Eight of these hold a small equipment deck above a drone's body, which makes 1,600 a year. Take the top face of the body's upper plate as zero.

Below it is the plate, 2.5 mm thick with a 3.2 mm hole, and directly under that a standoff tapped M3, 9 mm deep. The post should clamp the plate to that standoff. Above, the deck is 1.5 mm thick and is fixed with M3 × 8 screws from the top. A cover on the plate rises to 27 mm between the posts, and the deck must clear it by 10 mm or so, even when it sags a little. The deck and its receiver and aerials weigh about 1 kg. The post stands outdoors.

One turned piece can do two jobs: spacer and screw. The post has its own M3 stud below, 8 mm long. It passes the 2.5 mm plate and leaves 5.5 mm in the standoff, so no separate screw is needed there. The 5.5 mm body forms a shoulder over the 3.2 mm hole, which clamps the plate once the post is tight.

The body is hexagonal bar, 5.5 mm across flats, with the stud turned on its end. A round body would give a spanner no hold. Finger-tight, the post could work loose as the drone vibrates, or turn out along with a deck screw. With the flats, a 5.5 mm spanner tightens it on the plate, and holds it while a deck screw is turned.

The body is 37.5 mm high, which puts the deck 10.5 mm above the cover. Its top is tapped M3, 9 mm deep. A deck screw reaches 8 − 1.5 = 6.5 mm into it and doesn't bottom.

Aluminium 6061 is enough for a kilogram shared among the posts, and it turns quickly from bar. It is anodised against the weather. The stud's end has a 0.4 mm chamfer so that it finds the standoff's thread through the plate.

CAD program (CadQuery, mm):

```python
"""Deck post."""

from math import cos, radians, tan
import cadquery as cq

M2, M25, M3, M4, M5 = 2, 2.5, 3, 4, 5
PITCH = {M2: 0.4, M25: 0.45, M3: 0.5, M4: 0.7, M5: 0.8}
DRILL_POINT = 140
TAP_DEEP, DRILL_PAST = 9, 1.5  # blind M3 threads
POST_H = 37.5
POST_AF = 5.5  # hexagonal bar, across the flats that a spanner holds
POST_STUD = 8


def tapped(d, depth):
    """Blind threads, with the tap drill running on under them."""
    core = (d - PITCH[d]) / 2
    drill_end = depth + DRILL_PAST
    return (
        cq.Workplane("XZ")
        .polyline([
            (0, 0),
            (d / 2, 0),
            (d / 2, -depth),
            (core, -depth),
            (core, -drill_end),
            (0, -drill_end - core / tan(radians(DRILL_POINT / 2))),
        ])
        .close()
        .revolve(360, (0, 0, 0), (0, 1, 0))
    )


stud = (
    cq.Workplane("XY")
    .circle(M3 / 2)
    .extrude(-POST_STUD)
    .faces("<Z")
    .edges()
    .chamfer(0.4)
)
part = (
    cq.Workplane("XY")
    .polygon(6, POST_AF / cos(radians(30)))
    .extrude(POST_H)
    .union(stud)
    .cut(tapped(M3, TAP_DEEP).translate((0, 0, POST_H)))
)

result = part
```
